- Carries a valve island and an air filter at the rear edge of a shelf, and stiffens that edge.
- Datum: the shelf's top face at its rear edge, and a point 290 mm out from the wall that carries the shelf.
- The shelf is 6.35 mm steel and reaches 445 mm out from that wall. Its rear edge starts 165 mm out, as the corner by the wall is cut away. A web of its own, 250 mm long and 130 mm deep, runs out under it from the wall.
- Valve island: 210 x 50 mm, 1.1 kg, two M6 screws 192 mm apart. Its middle is 20 mm toward the wall and 17 mm up.
- Filter: 0.65 kg, two M6 screws 105 mm farther from the wall than the datum, 51 and 71 mm below it.
- The saddle under it may stop with 17 m/s2.
- Ten a year.

The two units weigh 1.75 kg, so even a hard stop gives only 30 N. The plate's real work is to stiffen the shelf's rear edge, which hangs free beyond the cut-away corner. The plate starts 165 mm out from the wall, so the bending at the wall itself is left to the shelf's own web.

I stand a 250 mm long plate on edge against the shelf's rear edge and weld it there. It reaches 130 mm below the shelf and works as a web. It also rises 45 mm above it, so that the 50 mm high valve island has a full backing.

It is 6.35 mm S235, like the shelf. That thickness holds six turns of M6 thread, so no nuts are needed behind it. The outline is cut by laser with 5 mm corners, the four holes are drilled and tapped in a jig, and tumbling breaks the edges.

The part in build123d (millimetres):

```python
"""Apron.

x points toward the wall, y up and z away from the shelf. The origin lies on the face
against the shelf's rear edge, 290 out from the wall and 71.35 below the shelf's top face.
"""

from build123d import *

T_BRACKET = 6.35
WEB = (250, 130)
APRON_RISE = 45
VALVES_AT = (20, 88)
VALVE_SCREW_X = 96
FILTER_SCREWS = [(-105, 0), (-105, 20)]
UP = (0, 0, 1)
HANGING = (Align.CENTER, Align.CENTER, Align.MAX)
CUT = Mode.SUBTRACT


def above(points, z=0, frame=Location()):
    """Places on a face that looks up."""
    return [frame * Pos(x, y, z) for x, y in points]


VALVE_HOLES = [(-VALVE_SCREW_X, 0), (VALVE_SCREW_X, 0)]


def about(size, middle=0):
    return middle - size / 2, middle + size / 2


def outline(points, plane=Plane.XY):
    """A sketch through corner points; a third number rounds that corner."""
    with BuildSketch(plane) as sketch:
        Polygon(*[p[:2] for p in points], align=None)
        for x, y, radius in (p for p in points if len(p) == 3):
            fillet(sketch.vertices().sort_by_distance((x, y, 0))[0], radius)
    return sketch.sketch


def plate(points, thickness, z=0, mode=Mode.ADD):
    extrude(outline(points, Plane.XY.offset(z)), thickness, dir=UP, mode=mode)


def rectangle(xs, ys, radius=None):
    points = [(xs[0], ys[0]), (xs[1], ys[0]), (xs[1], ys[1]), (xs[0], ys[1])]
    return [(*p, radius) for p in points] if radius else points


def drilled(places, d, depth):
    with Locations(*places):
        Cylinder(d / 2, depth, align=HANGING, mode=CUT)


with BuildPart() as apron:
    plate(rectangle(about(WEB[0]), (-WEB[1] / 2, WEB[1] / 2 + T_BRACKET + APRON_RISE), 5), T_BRACKET)
    drilled(above(FILTER_SCREWS, T_BRACKET) + above(VALVE_HOLES, T_BRACKET, Pos(*VALVES_AT)), 6, T_BRACKET)

result = apron.part
```
